Mains power enters our dryer through this rear panel, which also ventilates the electrical bay; air comes and goes here. It fills an opening 441 mm wide and 277 mm high, against two posts. Places are (right, up) as seen from behind, from the middle of the lower seam.

- Posts: M5 at (±205.5, 30) and (±205.5, 225)
- Fan, 80 mm: (120, 197), M4 screws on a 71.5 mm square
- Isolator: (−140, 197), 8 mm shaft, M4 screws at (−18, −18) and (18, 18) from it
- Cord gland M20: (−140, 67)
- Sounder, 22 mm barrel: (52, 167)
- Breakers, 71.4 × 45 mm: (−35, 137), standing 11 mm out through the panel, their toggles 19 mm
- Earth stud inside, 12 mm flange: (−95, 57)
- Cable clips inside, M4: (15, 215), (−55, 215), (−83, 190), (−83, 110)

It carries 240 V gear, so it must be earthed and keep fingers out. It comes off for service. 150 a year.

A panel that holds mains gear should conduct to earth and not burn, which rules out plastic. Flat 304 sheet, 2 mm thick, needs no paint under an earth connection. Since nearly all the work is holes, it is laser-cut. A chamfer mill then breaks the edges that hands meet.

The blank is 440 × 276 mm, 1 mm less than the opening each way.

The breakers' window is 75 × 49 mm. That leaves about 2 mm round them, too little for a finger to reach the clamps behind. The air slots are 5 mm high for the same reason.

Nine slots cover the fan's 76 mm bore and open about 2,750 mm². Fifteen slots of 70 × 5 mm lower down open 5,200 mm², nearly twice as much, so they don't throttle the fan. With the fan high and these low, air crosses the bay from bottom to top.

The clips' M4 threads are cut straight into the sheet, as they hold only wires.

The part in CadQuery (millimetres):

```python
"""Power panel."""

from math import cos, radians, sin, sqrt
import cadquery as cq

WIDTH = 457
SEAMS = (100, 496, 1034, 1588, 1867)  # edges of the four front panels, from the floor
SEAM_GAP = 1
SKIN_T = 8
SHEET_T = 2
TUBE = 30
INNER_X = WIDTH / 2 - SKIN_T
POST_X = INNER_X - TUBE / 2
DECK_Z = 1597  # top of the deck
EXHAUST_Z = 1360
REAR_SEAMS = (SEAMS[0], 360, EXHAUST_Z, 1590, SEAMS[4])  # facility panel, two rear covers that part at the exhaust pipe, power panel
REAR_SCREW_Z = ((150, 330), (390, 860, 1330), (1410, 1545), (1620, 1815))
BUTTON_HOLE = 22.3
CLIPS = {"fan left": (15, 225, 4, -90), "fan right": (-55, 225, 4, -90), "panel high": (-95, 190, 8, 0), "panel low": (-95, 110, 8, 0)}
M20 = (20, 1.5)
GEAR_Z = 130
BREAKERS_AT = (35, GEAR_Z)
BREAKER_WINDOW = (75, 49)
FAN_AT, ISOLATOR_AT, GLAND_AT, SOUNDER_AT = (-120, 190), (140, 190), (140, 60), (-52, 160)
FAN_HOLES = [(x, y) for x in (-35.75, 35.75) for y in (-35.75, 35.75)]
ISOLATOR_HOLES = [(-18, -18), (18, 18)]
CLEAR = {3: 3.4, 4: 4.5, 5: 5.5, 6: 6.6, 8: 9}


def around(centres, pattern):
    return [(cx + x, cy + y) for cx, cy in centres for x, y in pattern]


def windows(rows, radius):
    """Rounded rectangles (x, y, width, height)."""
    outlines = cq.Workplane("XY")
    for x, y, width, height in rows:
        outlines = outlines.moveTo(x, y).rect(width, height)
    return outlines.extrude(SHEET_T).edges("|Z").fillet(radius)


def clip_reach(d):
    """From the axis of a P-clip for the diameter d to its screw."""
    return d / 2 + 8


def clip_screws():
    return [(x + clip_reach(d) * cos(radians(way)), y + clip_reach(d) * sin(radians(way))) for x, y, d, way in CLIPS.values()]


def rear_blank(n, t):
    """Rear panel n from the floor, seen from behind, and the places of its screws."""
    blank = (
        cq.Workplane("XY")
        .box(2 * INNER_X - SEAM_GAP, REAR_SEAMS[n + 1] - REAR_SEAMS[n] - (SEAM_GAP if n else 0), t, centered=(True, False, False))
        .translate((0, SEAM_GAP if n else 0, 0))
    )
    return blank, [(x, z - REAR_SEAMS[n]) for x in (-POST_X, POST_X) for z in REAR_SCREW_Z[n]]


fan, isolator, gland, sounder, breakers = [(-x, DECK_Z + z - REAR_SEAMS[3]) for x, z in (FAN_AT, ISOLATOR_AT, GLAND_AT, SOUNDER_AT, BREAKERS_AT)]
grille = [(fan[0], fan[1] + y, 2 * round(sqrt(38 ** 2 - y ** 2)), 5) for y in range(-32, 33, 8)]
inlet = [(x, y, 70, 5) for x in (-40, 40, 120) for y in range(35, 76, 10)]

blank, screws = rear_blank(3, SHEET_T)
result = (
    blank.cut(windows(grille + inlet + [(*breakers, *BREAKER_WINDOW)], 2))
    .faces(">Z").workplane(origin=(0, 0, 0))
    .pushPoints(screws).hole(CLEAR[5])
    .pushPoints(around([fan], FAN_HOLES) + around([isolator], ISOLATOR_HOLES)).hole(CLEAR[4])
    .pushPoints([isolator]).hole(10)
    .pushPoints([gland]).hole(M20[0] + 0.2)
    .pushPoints([sounder]).hole(BUTTON_HOLE)
    .pushPoints(clip_screws()).hole(4)
)
```
